Two swinging blades hang under a spinning disc on a slope mower, where hidden stones are common. Design one blade. Heights are from the disc's underside.

- The disc has a 125 mm radius and turns at 3,000 rpm, clockwise from above.
- Pivot: a bolt with an 18 mm shoulder 3.4 mm long, at 105 mm radius. Below the shoulder is a head 32 mm across, down to −8.4.
- The tip must sweep a 500 mm circle, with the cutting edge at −10.
- After hitting a stone the blade must fold back under the disc, past M8 bolt heads at 32 mm radius that hang to −5.3.
- It must swing freely with dirt in the joint, and be sharpened by hand.
- 2,400 a year, plus spares.

A stone should push the blade aside without bending or chipping it, so it is of hardened spring steel. It is cut by laser from soft strip, 3 mm thick and 50 mm wide, then bent, and only then hardened and tempered to about 42 HRC, which a file still sharpens. The bends, of 15 mm inner radius, stretch the outer face by 1.5 / 16.5 = 9%, which can crack strip that is already hard.

The edge must run below the bolt's head, yet the pivot lies above it. The blade is therefore cranked. Its flat root runs 30 mm past the pivot, clear of the head, then drops 6.8 mm through two 12° bends. Folded back, the low part passes 1.7 mm under the M8 heads.

At 0.18 kg, centred about 169 mm from the shaft, the blade pulls 3.0 kN. The offset bends the strip by at most 3,000 × 6.8 / 75 = 272 MPa, which hardened steel stands. The hole has 0.3 mm of play and the shoulder 0.4 mm, so the joint stays free. The root is round about the pivot.

The leading edge is ground at 25° over the outer 75 mm, from above, which leaves the sharp line lowest.

The part in FreeCAD (millimetres):

```python
"""Blade. It swings on one pivot: it flies out at speed, and folds back under the carrier, which is the disc, at a stone.

The origin is at the root's inner end, on its underside, 3.2 below the disc's underside. x points outward, with the pivot at x = 25, and z points up.
CUT_Z, CARRIER_Z (the disc's underside) and BLADE_Z are heights above the ground.
"""

import math
import FreeCAD as App
import Part
from FreeCAD import Vector

CUT_Z, CUT_D = 108, 500
BLADE_T = 3
BLADE_W = 50
BEVEL = 25
BEVEL_L = 75
BLADE_PIVOT, BLADE_ROOT, BLADE_BEND = 105, 55, (12, 15)  # cranked down, so that the edge runs below every bolt head
PIVOT_SHOULDER = (18, BLADE_T + 0.4)
PIVOT_PLAY = 0.3
CARRIER_Z = 118
BLADE_Z = CARRIER_Z - (PIVOT_SHOULDER[1] + BLADE_T) / 2  # underside of the root


def polar(r, angle, centre=(0, 0)):
    return centre[0] + r * math.cos(math.radians(angle)), centre[1] + r * math.sin(math.radians(angle))


def tan(angle):
    return math.tan(math.radians(angle))


def section(y, t, *legs):
    """The section of a bent sheet: flat lengths and (angle, inner radius) bends in turn. It starts along +x on z = 0; a positive angle folds up."""
    point, heading = (0, 0), 0
    under, over = [], []
    for leg in legs:
        if isinstance(leg, tuple):
            angle, r = leg
            radius = r + t if angle > 0 else -r
            centre = polar(radius, heading + 90, point)
            for up, side in ((0, under), (t, over)):
                a, mid, b = (polar(radius - up, heading + f * angle - 90, centre) for f in (0, 0.5, 1))
                side.append(Part.Arc(*(Vector(x, y, z) for x, z in (a, mid, b))).toShape())
            heading += angle
            point = polar(radius, heading - 90, centre)
        else:
            end = polar(leg, heading, point)
            for up, side in ((0, under), (t, over)):
                a, b = (polar(up, heading + 90, p) for p in (point, end))
                side.append(Part.makeLine(Vector(a[0], y, a[1]), Vector(b[0], y, b[1])))
            point = end
    top = polar(t, heading + 90, point)
    outer_end = Part.makeLine(Vector(point[0], y, point[1]), Vector(top[0], y, top[1]))
    inner_end = Part.makeLine(Vector(0, y, t), Vector(0, y, 0))
    return Part.Face(Part.Wire(under + [outer_end] + over[::-1] + [inner_end]))


BLADE_RAMP = (BLADE_Z - CUT_Z - (2 * BLADE_BEND[1] + BLADE_T) * (1 - polar(1, BLADE_BEND[0])[0])) / polar(1, BLADE_BEND[0])[1]
BLADE = (BLADE_ROOT, (-BLADE_BEND[0], BLADE_BEND[1]), BLADE_RAMP, BLADE_BEND, CUT_D / 2 - BLADE_PIVOT)
BLADE_EYE = (BLADE_W / 2, 0)
BLADE_TIP = BLADE_EYE[0] + CUT_D / 2 - BLADE_PIVOT


def blade_outline(z, tip=BLADE_TIP):
    """A round root about the pivot, and a tip on the cutting circle."""
    w = BLADE_W / 2
    corner = tip - CUT_D / 2 + math.sqrt((CUT_D / 2) ** 2 - w ** 2)
    return Part.Face(Part.Wire([
        Part.Arc(Vector(w, -w, z), Vector(0, 0, z), Vector(w, w, z)).toShape(),
        Part.makeLine(Vector(w, w, z), Vector(corner, w, z)),
        Part.Arc(Vector(corner, w, z), Vector(tip, 0, z), Vector(corner, -w, z)).toShape(),
        Part.makeLine(Vector(corner, -w, z), Vector(w, -w, z)),
    ]))


edge = CUT_Z - BLADE_Z
sheet = section(-BLADE_W, BLADE_T, *BLADE).extrude(Vector(0, 2 * BLADE_W, 0))
blade = sheet.common(blade_outline(-BLADE_W).extrude(Vector(0, 0, 2 * BLADE_W)))
blade = blade.cut(Part.makeCylinder((PIVOT_SHOULDER[0] + PIVOT_PLAY) / 2, 2 * BLADE_W, Vector(*BLADE_EYE, -BLADE_W)))

# the leading edge; it turns clockwise seen from above
x = BLADE_TIP - BEVEL_L
bevel = Part.Face(Part.makePolygon([
    Vector(x, -BLADE_W / 2, edge),
    Vector(x, BLADE_T / tan(BEVEL) - BLADE_W / 2, edge + BLADE_T),
    Vector(x, -BLADE_W / 2, edge + BLADE_T),
    Vector(x, -BLADE_W / 2, edge),
]))
blade = blade.cut(bevel.extrude(Vector(BEVEL_L, 0, 0)))

result = blade
Part.show(result)
```
